Twelve equal iron teeth form the stator ring of a small servo motor.

- Rotor: 30.4 diameter, magnets 39 long; keep at least 0.25 of air.
- Each tooth carries about 0.185 mWb, alternating at up to 700 Hz. Half returns through each neighbour.
- The coil is wound straight onto the tooth before the ring is joined. It has nine turns side by side along the radius, 9.8 in all, and needs 0.2 of insulation at the iron.
- The ring must keep its shape while it is potted.
- It then goes into an aluminium housing with a 57 H6 bore, which must still grip it at 105 °C.
- Reaction torque on the ring: 3.8 N m, about 20 N at each tooth's tip.
- 240,000 teeth a year.

Flux at 700 Hz calls for thin insulated sheet: M270-35A, 0.35 thick, stamped and interlocked to a stack of 37.5. One outline serves all twelve teeth.

The tooth is 3.8 wide, so 0.185 mWb over 3.8 x 37.5 mm² gives 1.3 T. The yoke carries half and is 1.95 thick, for about the same density. From shoe to yoke there are 10.5 mm; less 0.2 of insulation at each end, that holds the nine turns.

The shoe is about 5 wide and leaves 3.3 to the next one. The 31 bore gives the rotor 0.30 of air.

Outside, the ring is 57.09 for a shrink fit. At 105 °C aluminium gains 57 x 11e-6 x 85 = 0.05 on the steel, so a nominal 0.04 remains. The bore's H6 can take 0.019 of that, and a ring joined from stampings isn't true enough to rely on the rest. So the teeth must be stamped 0.1 larger in outer radius than drawn, and the potted ring ground outside to 57.09 h5, which is 0.013 under at most. At worst 0.09 - 0.053 - 0.019 - 0.013 = 0.005 then remains; with so little, the ring is bonded in as well.

A round tongue on one side slides into the next tooth's groove. The tongue is 0.78 wide and the rounded throat about 0.76, so it locates the teeth for potting but carries little load. It catches on only 0.01 a side, and each joint can open 0.04 before it does: the ring could grow by 12 x 0.04 / π = 0.15 in diameter. The tongues alone don't keep the ring's shape, so the potting mould clamps the teeth shut from outside, round a 31 mandrel, until the resin has set. The flat ends of the yokes meet while each tongue still has 0.01 of room in its groove, so the clamp can close every joint.

The model, in build123d:

```python
"""Stator tooth."""

import math
from build123d import *

SQUARE = 60
HALF = SQUARE / 2
SLIP = 0.02
BORE = 57
STACK_L = 37.5
STATOR_BORE = 31
SHRINK = 0.09
TEETH, TOOTH_W, SHOE_R, YOKE_R, SLOT_MOUTH, DOVETAIL_R = 12, 3.8, STATOR_BORE / 2 + 0.6, 26.6, 3.4, 0.4
SLOT_COAT = 0.2
COIL_IN = SHOE_R + SLOT_COAT
EYE_W = TOOTH_W + 2 * SLOT_COAT
STEP = 360 / TEETH


def polar(r, angle):
    return r * math.cos(math.radians(angle)), r * math.sin(math.radians(angle))


def wedge(inner, outer, gap=0, count=TEETH):
    """The corners of one share of a many-sided ring, less a gap to its neighbours."""
    side = [(r, r * math.tan(math.pi / count) - gap / 2) for r in (inner, outer)]
    return [*[(r, -w) for r, w in side], *side[::-1]]


def shoe(back_r):
    with BuildSketch() as outline:
        Polygon(*wedge(STATOR_BORE / 2 - 1, back_r, SLOT_MOUTH), align=None)
        Circle(STATOR_BORE / 2, mode=Mode.SUBTRACT)
    return outline.sketch


outside = BORE + SHRINK

joint = Pos((YOKE_R + BORE / 2) / 2, 0.6 * DOVETAIL_R)
with BuildPart() as tooth:
    with BuildSketch() as sheet:
        Polygon(*wedge(SHOE_R, HALF), align=None)
        Circle(outside / 2, mode=Mode.INTERSECT)
        Circle(YOKE_R, mode=Mode.SUBTRACT)
        with Locations(Rot(0, 0, STEP / 2) * joint):
            Circle(DOVETAIL_R - SLIP / 2)  # a round dovetail locates each tooth on the next; the potting mould clamps them shut
        with Locations(Rot(0, 0, -STEP / 2) * joint):
            Circle(DOVETAIL_R, mode=Mode.SUBTRACT)
        with Locations(((SHOE_R + YOKE_R) / 2, 0)):
            Rectangle(YOKE_R - SHOE_R + 1, TOOTH_W)
        add(shoe(SHOE_R))
        fillet(sheet.vertices().filter_by(lambda v: v.X < COIL_IN and abs(v.Y) > EYE_W / 2), 0.3)  # tips of the shoe
        fillet(sheet.vertices().sort_by_distance(polar(joint.position.X, -STEP / 2))[:2], 0.1)  # lips of the groove
    extrude(amount=STACK_L)

result = tooth.part
```
